Six steel flaps hang across the front of a mower's cutting deck, to let grass in and keep stones from flying out. They all swing on this one part.

- Deck: side skirts with outer faces 574 mm apart, each with an 8.4 mm hole.
- Five lugs between the flaps, at a pitch of 95 mm, have the same hole.
- Flaps: curled to an inside diameter of 8.8 mm, 0.16 kg each.
- It is secured at both ends by R-clips of 1.6 mm wire outside the skirts, and must come out without tools.
- The welded deck's width may vary by a few tenths of a millimetre.
- Load: brush pushes with 1,180 N, spread over at least two flaps.
- Chassis plates stand 314 mm either side of the centre. With the deck fully raised, the holes face an open notch in these plates and lie above the tracks, so the part can be drawn out sideways.
- Wet grass; 500 a year.

The lugs leave spans of 95 mm. One flap passes on 590 N, spread along its curl, which bends the span with at most 590 x 95 / 8 = 7 N m. An 8 mm round rod has a section modulus of 50 mm³, so it sees 139 MPa, and S235 is enough. The same 8 mm turns freely in the holes and curls.

The rod is 588 mm long, which leaves 20 mm to each chassis plate. The clip holes lie 288 mm from the middle, 1 mm outside the skirts. They are 2.5 mm for a 1.6 mm wire, so the clips can shift a little and take up the deck's width.

It is straight stock, cut to length on the wire-bending machine, with chamfered ends and two cross holes, then zinc-plated.

CAD program (build123d, mm):

```python
"""Flap rod."""

from build123d import *

LEFT, RIGHT = -1, 1
SIDES = (LEFT, RIGHT)
deck_half = 287
flap_rod_d = 8
flap_rod_half = 294
r_clip_y = deck_half + 1
r_clip_hole = 2.5


def outline(plane, corners):
    """A closed outline; a corner's third number rounds it."""
    with BuildSketch(plane) as s:
        Polygon(*[c[:2] for c in corners], align=None)
        for c in corners:
            if len(c) > 2:
                fillet(s.vertices().sort_by_distance((c[0], c[1], 0))[0], c[2])
    return s.sketch


BASE = (Align.CENTER, Align.CENTER, Align.MIN)
CUT = Mode.SUBTRACT


def peg(d, start, end, mode=Mode.ADD):
    """A cylinder from one point to another."""
    way = Vector(end) - Vector(start)
    with Locations(Plane(start, z_dir=way)):
        Cylinder(d / 2, way.length, align=BASE, mode=mode)


r, half = flap_rod_d / 2, flap_rod_half
with BuildPart() as p:
    revolve(outline(Plane.XZ, [(0, -half), (r - 0.5, -half), (r, 0.5 - half), (r, half - 0.5), (r - 0.5, half), (0, half)]), Axis.Z)
    for s in SIDES:
        peg(r_clip_hole, (-r, 0, s * r_clip_y), (r, 0, s * r_clip_y), CUT)

result = p.part
```
